- Holds three shafts and the oil of a right-angle gearbox, and bolts it to a machine.
- Datum: output axis (z) at mid-height; the motor lies toward −x.
- Output: 100 mm bearings, z ±31 to ±54; 10 mm seals out to ±71.
- Cross shaft, parallel, at x −22.6, y −84.35: 47 mm bearings, backs at z ±55.25; 7 mm caps outside.
- Pinion shaft along x at y −84.35, z 0: 52 mm cups, backs at x −86.9 and −124.6.
- Motor adapter at x −172: M8 at (y, z) −133, ±45; −66, ±63; 10, ±63; 50, ±30. 8 mm dowels at y −133 and 50, z 0.
- Assembly cover at x 91: eight M6 at y −136, −60, 10 and 86, z ±37.
- Machine: faces z ±75, 100 mm spigot, six M10 on 120 mm; or M12 foot bolts.
- Wheels to get in: 145 × 34 and 88 × 24 mm.
- Load: 700 N m; 7 kN sideways at z 80.
- Works with the output upright or level; M16 oil ports.
- 1,500 a year.

Three shafts have to stay in line under 7 kN, so I avoid a joint through their bores and cast the box in one piece. Grey iron grows nearly as much as the steel bearings when warm, so their seats stay tight, and sand casting round a single core suits 1,500 a year.

The general wall is 7 mm. A 208 × 56 mm hatch at the end away from the motor lets both wheels in. The pinion shaft runs in a bridge across the room. At its slimmest end it is 68 mm across a 52 mm bore, which leaves 8 mm of iron, or 6.5 mm at the circlip groove. A cored 20 mm way through the bridge feeds oil between its two bearings.

Circlip grooves in the bores hold the bearings, so no screwed end covers are needed. Feet stand on three sides with 14 mm holes, and corner pockets behind them give room for nuts on milled seats.

The breather port is high, and the drain low, both with the output upright and with the box on its feet at y −150. The breather stands 12 mm out from its seat. From the box's side at y 93 it would reach y 105, 5 mm past the feet at y 100, and strike a flat machine plate that runs on toward the motor. So its seat is sunk 6 mm, to y 87, and it ends at y 99, 1 mm short of the plate. The recess is 28 mm wide for a 17 mm socket, and a wider boss inside keeps at least 7 mm of iron round it. Behind such a plate the breather is out of reach, so it is fitted before the box is bolted on. Cored bores carry 2.5 mm of stock for boring.

The part in build123d (millimetres):

```python
"""Gear housing."""

import functools
import math
from build123d import *

BASE = (Align.CENTER, Align.CENTER, Align.MIN)
HANGING = (Align.CENTER, Align.CENTER, Align.MAX)
SIDES = (1, -1)
CORNERS = [(1, 1), (-1, 1), (-1, -1), (1, -1)]
LEAD_IN = 1
PITCH = {3: 0.5, 4: 0.7, 5: 0.8, 6: 1, 8: 1.25, 10: 1.5, 16: 1.5}
DRILL_PAST = 3  # pitches of drilled hole under a blind thread
IRON_STOCK = 2.5
SAND_DRAFT = 1.2
FIRST_MODULE, FIRST_HELIX, INPUT_TEETH, FIRST_TEETH = 1.5, 30, 24, 41
FINAL_MODULE = 2
FINAL_HELIX = 10
FINAL_TEETH = 16
OUTPUT_TEETH = 70
CROSS_ANGLE = 255  # from the output axis to the cross shaft


def pitch_d(module, teeth, helix):
    return module * teeth / math.cos(math.radians(helix))


def polar(radius, angle):
    return radius * math.cos(math.radians(angle)), radius * math.sin(math.radians(angle))


def bolt_circle(d, count=4, start=45):
    return [polar(d / 2, start + 360 * k / count) for k in range(count)]


FINAL_CENTRES = pitch_d(FINAL_MODULE, FINAL_TEETH + OUTPUT_TEETH, FINAL_HELIX) / 2
FIRST_CENTRES = pitch_d(FIRST_MODULE, INPUT_TEETH + FIRST_TEETH, FIRST_HELIX) / 2
CROSS_X, CROSS_Y = polar(FINAL_CENTRES, CROSS_ANGLE)
MOTOR_Y = CROSS_Y + FIRST_CENTRES
CROSS_BEARING = (20, 47, 15.25, 14, 12)  # 30204: bore, outside, width in all, cone, cup
PINION_BEARING = (25, 52, 16.25, 15, 13)  # 30205
OUTPUT_BEARING = (65, 100, 23, 23, 17.5)  # 32013 X: over 20000 h at 209 rpm, with 300 N m and 7 kN across the shaft's end
CIRCLIPS = {47: (1.75, 49.5, 1.85, 4.4, 6.4, 2.5), 52: (2, 55, 2.15, 4.7, 6.7, 2.5), 100: (3, 103.5, 3.15, 8.4, 9.2, 3.5)}  # DIN 472: thick, groove, slot, back, lug, hole
SHIM_T = 1  # nominal: shims are picked in steps of 0.05 to set bearing play and bevel contact
CLIP_SLACK = {bore: slot - thick for bore, (thick, _, slot, *_) in CIRCLIPS.items()}  # lies on a groove's unloaded side
BOX_X0, BOX_X1, BOX_Y0, BOX_Y1, BOX_HALF = -172, 93, -144, 94, 72
BOX_CORNER, BOX_EDGE, BOX_WALL = 4, 2, 7
RING_D, RING_HALF = 140, 75
RING_PCD, RING_HOLES, RING_THREAD, RING_THREAD_DEPTH = 120, 6, 10, 16  # six M10 on 120, centring bore 100 H7
RING_SCREWS = bolt_circle(RING_PCD, RING_HOLES, 0)
FOOT_X1, FOOT_Y0, FOOT_Y1 = 100, -150, 100  # the three foot planes
FOOT_XS, FOOT_YS = (-97, 58), (-112, 58)  # foot holes, 155 and 170 apart
FOOT_W, FOOT_INNER, FOOT_HOLE, FOOT_HOLE_Z, FOOT_HOLE_DEPTH = 36, 47, 14, 60, 20
FOOT_RELIEF_W, FOOT_RELIEF_R, FOOT_RELIEF_DEPTH = 68, 11, 1  # between two pads the rail is milled away
POCKET_FLOOR, POCKET_R, POCKET_LEAN, POCKET_RAMP = 36, 4, 2, 14
POCKET_XS, POCKET_YS = ((-117, -57), (23, 82)), ((-133, -71), (22, 81))
NUT_SEAT_W, NUT_SEAT_Z, NUT_SEAT_R, NUT_SEAT_BITE = 37, 46, 5.5, 1  # flats of 26 for the foot bolts' washers, ISO 7089 M12
BOSS_FLARE = 3
PLUG_X, PLUG_YS, PLUG_THREAD, PLUG_SPOT_D = -140, (-80, -24), 16, 23  # DIN 908 M16 x 1.5
PLUG_COLLAR_H = 3
PLUG_L = 12
PLUG_RING_T = 1.5
PORT_BOSS_D, BREATHER_X, BREATHER_Z = 30, -137, 34  # the breather is above the oil with the output upright, and on top when the box stands on its feet
BREATHER_SINK, BREATHER_SPOT_D, BREATHER_BOSS_D = 6, 28, 42  # sunk, the breather ends 1 mm short of the foot plane; a 17 mm socket goes round it
LEVEL_X, LEVEL_Z = FOOT_XS[1], 15  # with the output upright, the oil stands half way up the output wheel
DRAIN_X, DRAIN_Y, DRAIN_SINK = 0, -128, 2  # in the lower broad side, at the lowest edge in both positions
BOX_PLATE_X = -126
BOX_PLATE_W = 52
CHANNEL_HALF, ROOM_R, ROOM_EDGE = 30, 6, 4  # the oil room between the pocket floors
END_WALL, BOSS_R, CROSS_BOSS_R, POCKET_WALL = 22, 68, 31, 5
MOUTH_Y0, MOUTH_Y1, MOUTH_HALF, MOUTH_R = -124, 34, 52, 14  # opening toward the motor
HATCH = (-129, 79, -28, 28, 10)  # assembly opening
HUB_ROOM, HUB_ROOM_HALF, RIM_ROOM = (-50, 18, -124, -58), 42, (50, 44, 4)  # they let the bevel wheel sink out of mesh
BRIDGE_X0, BRIDGE_X1, BRIDGE_R = -140, -73, 34  # carries the bevel pinion shaft
OIL_WAY_X, OIL_WAY_D = -106, 20  # cored across the bridge: it feeds the small ends of both bearings' rollers
COVER_X = 91
COVER_RIB_X = 72
COVER_SCREW = 6
COVER_THREAD_DEPTH = 11.5
COVER_SCREWS = [(y, side * 37) for y in (-136, -60, 10, 86) for side in SIDES]
PLUG_SEAT_Z = BOX_HALF - PLUG_COLLAR_H - PLUG_RING_T
RELIEF_Y0, RELIEF_Y1 = BOX_Y0 + FOOT_RELIEF_DEPTH, BOX_Y1 - FOOT_RELIEF_DEPTH
PORTS = [Plane((BREATHER_X, RELIEF_Y1 - BREATHER_SINK, BREATHER_Z), z_dir=(0, 1, 0)).location, Plane((LEVEL_X, RELIEF_Y0, LEVEL_Z), z_dir=(0, -1, 0)).location,
         Plane((DRAIN_X, DRAIN_Y, DRAIN_SINK - BOX_HALF), z_dir=(0, 0, -1)).location]
FOOT_RELIEFS = [(x - FOOT_RELIEF_W / 2, x + FOOT_RELIEF_W / 2) for x in FOOT_XS]
FRONT_RELIEFS = [(BOX_PLATE_X - BOX_PLATE_W / 2 - 4, FOOT_RELIEFS[0][1]), FOOT_RELIEFS[1]]
NUT_SEATS = [(x, y + way * (NUT_SEAT_BITE - NUT_SEAT_R), 0) for x in FOOT_XS for y, way in ((POCKET_YS[0][0], -1), (POCKET_YS[1][1], 1))]
NUT_SEATS += [(POCKET_XS[1][1] + NUT_SEAT_BITE - NUT_SEAT_R, y, 90) for y in FOOT_YS]
OUTPUT_BEARING_Z = 31
OUTPUT_CLIP_Z = OUTPUT_BEARING_Z + OUTPUT_BEARING[2] + SHIM_T
CROSS_BEARING_Z = 40
CROSS_CLIP_Z = CROSS_BEARING_Z + CROSS_BEARING[2] + SHIM_T
PINION_BACK = 48
PINION_REAR_CUP = 102
PINION_FRONT_CUP = PINION_BACK + PINION_BEARING[2]
PINION_GROOVES = (PINION_FRONT_CUP + SHIM_T - CLIP_SLACK[52], PINION_REAR_CUP - CIRCLIPS[52][0])
ADAPTER_SCREW = 8
ADAPTER_THREAD_DEPTH = 15
EAR_SCREWS = [(105, side * 45) for side in SIDES]
SUNK_SCREWS = [(x * 38, y * 63) for x, y in CORNERS] + [(-78, side * 30) for side in SIDES]
ADAPTER_SCREWS = EAR_SCREWS + SUNK_SCREWS
DOWEL_D = 8
DOWEL_HOLE_DEPTH = 14
DOWELS = [(105, 0), (-78, 0)]
HOOD_W = 166
AXIS_H = HOOD_W / 2


def half_section(outside, inside=None, grooves=()):
    """What a round piece is revolved from: its outside and inside as (diameter, z), less outside grooves (diameter, from, to)."""
    inside = inside or [(0, outside[0][1]), (0, outside[-1][1])]
    with BuildSketch(Plane.XZ, mode=Mode.PRIVATE) as section:
        with BuildLine():
            Polyline(*[(d / 2, z) for d, z in outside + inside[::-1]], close=True)
        make_face()
        for d, z0, z1 in grooves:
            with Locations((d / 2, z0)):
                Rectangle(d, z1 - z0, align=(Align.MIN, Align.MIN), mode=Mode.SUBTRACT)
    return section.sketch


def panel(x0, x1, y0, y1, radius, plane=Plane.XY):
    with BuildSketch(plane, mode=Mode.PRIVATE) as sketch:
        with Locations(((x0 + x1) / 2, (y0 + y1) / 2)):
            RectangleRounded(x1 - x0, y1 - y0, radius)
    return sketch.sketch


def lean(height, angle):
    return height * math.tan(math.radians(angle))


def tap_drill(size, pitch=None):
    return round(size - (pitch or PITCH[size]) + 0.01, 1)


def drilled_depth(size, depth):
    return depth + DRILL_PAST * PITCH[size]


@functools.cache
def tapped_hole(size, depth):
    """A blind thread from z = 0 down, with its drilled run-out."""
    core, bottom = tap_drill(size), -drilled_depth(size, depth)
    with BuildPart(mode=Mode.PRIVATE) as hole:
        revolve(half_section([(0.01, bottom - lean(core / 2, 20)), (core, bottom), (core, -depth), (size, -depth), (size, 0)]), Axis.Z)
    return hole.part


def box_outline():
    """The housing with its foot rails at the parting, with machining stock."""
    grow = lean(BOX_HALF, SAND_DRAFT)
    rail, out = FOOT_W + 2 * grow, IRON_STOCK + grow
    with BuildSketch(mode=Mode.PRIVATE) as outline:
        with Locations((BOX_X0 - out, BOX_Y0 - grow)):
            Rectangle(BOX_X1 - BOX_X0 + grow + out, BOX_Y1 - BOX_Y0 + 2 * grow, align=(Align.MIN, Align.MIN))
        with Locations(*[(x, FOOT_Y0 - out) for x in FOOT_XS]):
            Rectangle(rail, FOOT_Y1 - FOOT_Y0 + 2 * out, align=(Align.CENTER, Align.MIN))
        with Locations(*[(0, y) for y in FOOT_YS]):
            Rectangle(FOOT_X1 + out, rail, align=(Align.MIN, Align.CENTER))
        fillet(outline.vertices(), BOX_CORNER)
    return outline.sketch


def box_pocket(xs, ys):
    """A corner pocket; at -x and at -y the wall toward the box's middle slopes, over the bevel pair."""
    ramp_x = POCKET_RAMP if xs[0] < 0 else POCKET_LEAN
    ramp_y = POCKET_RAMP if ys[0] < 0 else POCKET_LEAN
    with BuildPart(mode=Mode.PRIVATE) as pocket:
        loft([panel(xs[0] + POCKET_LEAN, xs[1] - ramp_x, ys[0] + POCKET_LEAN, ys[1] - ramp_y, POCKET_R, Plane.XY.offset(POCKET_FLOOR)),
              panel(*xs, *ys, POCKET_R, Plane.XY.offset(BOX_HALF))], ruled=True)
        fillet(pocket.edges().group_by(Axis.Z)[0], POCKET_R - 1)
    return pocket.part


@functools.cache
def box_casting():
    """The outside of the housing as cast."""
    with BuildPart(mode=Mode.PRIVATE) as casting:
        extrude(box_outline(), BOX_HALF, taper=SAND_DRAFT)
        fillet(casting.edges().group_by(Axis.Z)[-1], BOX_EDGE)
        add([box_pocket(xs, ys) for xs in POCKET_XS for ys in POCKET_YS], mode=Mode.SUBTRACT)
        revolve(half_section([(RING_D + 2 * BOSS_FLARE, POCKET_FLOOR - 1), (RING_D, RING_HALF), (RING_D - 0.4, RING_HALF + IRON_STOCK)]), Axis.Z)
        mirror(about=Plane.XY)
    return casting.part


@functools.cache
def box_room():
    """The oil room with its openings and the cored bores: the sand core without its prints."""
    x0, x1, y0, y1 = BOX_X0 + END_WALL, COVER_X - BOX_WALL + 1, BOX_Y0 + BOX_WALL, BOX_Y1 - BOX_WALL
    left, middle0, middle1 = POCKET_XS[0][0] - POCKET_WALL, POCKET_XS[0][1] + POCKET_WALL, POCKET_XS[1][0] - POCKET_WALL
    near, far = POCKET_YS[0][1] + POCKET_WALL, POCKET_YS[1][0] - POCKET_WALL
    with BuildPart(mode=Mode.PRIVATE) as room:
        with BuildSketch(Plane.XY.offset(CHANNEL_HALF - 1)) as bays:  # bays between the pockets and round the bearing bosses
            for a, b, c, d in ((x0, middle0, near, far), (x0, left, near, y1), (middle0, middle1, 0, y1), (COVER_RIB_X / 2 + 4, COVER_RIB_X, near, near / 2), (middle0, middle1, y0, CROSS_Y - 0.8 * CROSS_BOSS_R)):
                with Locations((a, c)):
                    Rectangle(b - a, d - c, align=(Align.MIN, Align.MIN))
            with Locations((x0, near)):  # the wall stays thick under the oil plugs
                Rectangle(left - x0 - POCKET_WALL, PLUG_YS[1] + PLUG_SPOT_D - near, align=(Align.MIN, Align.MIN), mode=Mode.SUBTRACT)
            Circle(BOSS_R, mode=Mode.SUBTRACT)
            with Locations((CROSS_X, CROSS_Y)):
                Circle(CROSS_BOSS_R, mode=Mode.SUBTRACT)
            fillet(bays.vertices(), ROOM_EDGE)
        extrude(amount=BOX_HALF - BOX_WALL - CHANNEL_HALF + 1)
        fillet(room.edges().group_by(Axis.Z)[-1], ROOM_EDGE - 1)
        extrude(panel(x0, x1, y0, y1, ROOM_R), CHANNEL_HALF)
        extrude(panel(*HUB_ROOM, 2 * ROOM_R), HUB_ROOM_HALF)
        with Locations((CROSS_X, CROSS_Y, CHANNEL_HALF)):
            Cone(*RIM_ROOM, align=BASE)
        mirror(about=Plane.XY)
        extrude(panel(MOUTH_Y0, MOUTH_Y1, -MOUTH_HALF, MOUTH_HALF, MOUTH_R, Plane.YZ.offset(left)), BOX_X0 - BOX_WALL - left)
        extrude(panel(*HATCH, Plane.YZ.offset(COVER_RIB_X)), FOOT_X1 + BOX_WALL - COVER_RIB_X)
        extrude(panel(left, BRIDGE_X1, CROSS_Y - BRIDGE_R - 1, CROSS_Y + BRIDGE_R + 1, ROOM_R), CHANNEL_HALF, both=True, mode=Mode.SUBTRACT)
        with Locations(Plane.YZ.offset(BRIDGE_X0)), Locations((CROSS_Y, 0)):
            Cylinder(BRIDGE_R, left + ROOM_R - BRIDGE_X0, align=BASE, mode=Mode.SUBTRACT)
            Cylinder(PINION_BEARING[1] / 2 - IRON_STOCK, BRIDGE_X1 - BRIDGE_X0, align=BASE)
        with Locations((OIL_WAY_X, CROSS_Y, 0)):
            Cylinder(OIL_WAY_D / 2, 2 * (BRIDGE_R + ROOM_EDGE), rotation=(90, 0, 0))
        with Locations(*PORTS[1:]):
            Cone(PORT_BOSS_D / 2 - BOSS_FLARE, PORT_BOSS_D / 2 + BOSS_FLARE, PLUG_L, align=HANGING, mode=Mode.SUBTRACT)
        with Locations(PORTS[0]), Locations((0, 0, BREATHER_SINK)):  # the breather's boss also walls in its recess
            Cone(BREATHER_BOSS_D / 2 - BOSS_FLARE, BREATHER_BOSS_D / 2 + BOSS_FLARE, PLUG_L + BREATHER_SINK, align=HANGING, mode=Mode.SUBTRACT)
        Cylinder(OUTPUT_BEARING[1] / 2 - IRON_STOCK, 2 * (RING_HALF + BOX_WALL))
        with Locations((CROSS_X, CROSS_Y)):
            Cylinder(CROSS_BEARING[1] / 2 - IRON_STOCK, 2 * (RING_HALF + BOX_WALL))
    return room.part


def box_bore(d, mouth, clip_z):
    """A bearing bore from the middle to its chamfered mouth, with a circlip groove."""
    _, groove, slot = CIRCLIPS[d][:3]
    bottom = clip_z - CLIP_SLACK[d]
    top = bottom + slot
    return half_section([(d, 0), (d, bottom), (groove, bottom), (groove, top), (d, top), (d, mouth - LEAD_IN), (d + 2 * LEAD_IN, mouth), (d + 2 * LEAD_IN, RING_HALF + BOX_WALL)])


@functools.cache
def make_gear_housing():
    beyond = 2 * BOX_WALL
    with BuildPart(mode=Mode.PRIVATE) as broad_side:  # what is machined from one broad side
        with Locations((0, 0, RING_HALF)):
            Cylinder(RING_D, beyond, align=BASE)
        revolve(box_bore(OUTPUT_BEARING[1], RING_HALF, OUTPUT_CLIP_Z), Axis.Z)
        revolve(box_bore(CROSS_BEARING[1], BOX_HALF, CROSS_CLIP_Z).moved(Pos(CROSS_X, CROSS_Y)), Axis((CROSS_X, CROSS_Y, 0), (0, 0, 1)))
        with Locations((0, 0, RING_HALF)), Locations(*RING_SCREWS):
            add(tapped_hole(RING_THREAD, RING_THREAD_DEPTH))
        with Locations(*[(PLUG_X, y, PLUG_SEAT_Z) for y in PLUG_YS]):
            Cylinder(PLUG_SPOT_D / 2, beyond, align=BASE)
            Cylinder(PLUG_THREAD / 2, PLUG_SEAT_Z - MOUTH_HALF + 1, align=HANGING)
        with BuildSketch(Plane.XY.offset(NUT_SEAT_Z)):
            for x, y, turn in NUT_SEATS:
                with Locations((x, y)):
                    SlotOverall(NUT_SEAT_W, 2 * NUT_SEAT_R, rotation=turn)
        extrude(amount=RING_HALF - NUT_SEAT_Z)
    with BuildPart(mode=Mode.PRIVATE) as foot_sides:  # what is machined from the three sides with feet, and the oil ports
        for x0, x1 in FRONT_RELIEFS:
            extrude(panel(x0, x1, -FOOT_INNER, FOOT_INNER, FOOT_RELIEF_R, Plane.XZ.offset(-RELIEF_Y0)), beyond)
        for x0, x1 in FOOT_RELIEFS:
            extrude(panel(x0, x1, -FOOT_INNER, FOOT_INNER, FOOT_RELIEF_R, Plane.XZ.offset(-RELIEF_Y1)), -beyond)
        with Locations((COVER_X, 0, 0)):  # cover face
            Box(beyond, 3 * (FOOT_Y1 - FOOT_Y0), 2 * FOOT_INNER, align=(Align.MIN, Align.CENTER, Align.CENTER))
        with Locations(Plane.YZ.offset(COVER_X)), Locations(*COVER_SCREWS):
            add(tapped_hole(COVER_SCREW, COVER_THREAD_DEPTH))
        foot_holes = [Plane((x, y, side * FOOT_HOLE_Z), z_dir=(0, y, 0)) for x in FOOT_XS for y in (FOOT_Y0, FOOT_Y1) for side in SIDES]
        foot_holes += [Plane((FOOT_X1, y, side * FOOT_HOLE_Z), z_dir=(1, 0, 0)) for y in FOOT_YS for side in SIDES]
        with Locations(*foot_holes):
            Cylinder(FOOT_HOLE / 2, FOOT_HOLE_DEPTH, align=HANGING)
        with Locations(PORTS[0]):
            Cylinder(BREATHER_SPOT_D / 2, beyond, align=BASE)
        with Locations(*PORTS[1:]):
            Cylinder(PLUG_SPOT_D / 2, beyond, align=BASE)
        with Locations(*PORTS):
            Cylinder(PLUG_THREAD / 2, beyond, align=HANGING)
    with BuildPart(mode=Mode.PRIVATE) as motor_side:
        with Locations(rearward(BOX_X0, MOTOR_Y, 0)):
            with Locations(*ADAPTER_SCREWS):
                add(tapped_hole(ADAPTER_SCREW, ADAPTER_THREAD_DEPTH))
            with Locations(*DOWELS):
                Cylinder(DOWEL_D / 2, DOWEL_HOLE_DEPTH, align=HANGING)
        with Locations(rearward(CROSS_X, CROSS_Y, 0)):  # the bevel pinion shaft's bore and its two circlip grooves
            with Locations((0, 0, CROSS_X - BRIDGE_X1 - 1)):
                Cylinder(PINION_BEARING[1] / 2, BRIDGE_X1 - BRIDGE_X0 + 2, align=BASE)
            with Locations((0, 0, CROSS_X - BRIDGE_X0)):
                Cone(PINION_BEARING[1] / 2, PINION_BEARING[1] / 2 + LEAD_IN, LEAD_IN, align=HANGING)
            with Locations(*[(0, 0, z) for z in PINION_GROOVES]):
                Cylinder(CIRCLIPS[52][1] / 2, CIRCLIPS[52][2], align=BASE)
    with BuildPart() as housing:
        add(box_casting())
        with Locations((BOX_X0, FOOT_Y0, 0)):  # motor face and foot planes
            Box(FOOT_X1 - BOX_X0, FOOT_Y1 - FOOT_Y0, 3 * RING_HALF, align=(Align.MIN, Align.MIN, Align.CENTER), mode=Mode.INTERSECT)
        add(box_room(), mode=Mode.SUBTRACT)
        add([broad_side.part, broad_side.part.mirror(Plane.XY), foot_sides.part, motor_side.part], mode=Mode.SUBTRACT)
    return housing.part


def rearward(x, y, z=AXIS_H):
    """A place whose z points toward the motor, along the housing's -x, and whose y points along the housing's z."""
    return Plane((x, y, z), x_dir=(0, -1, 0), z_dir=(-1, 0, 0)).location


result = make_gear_housing()
```
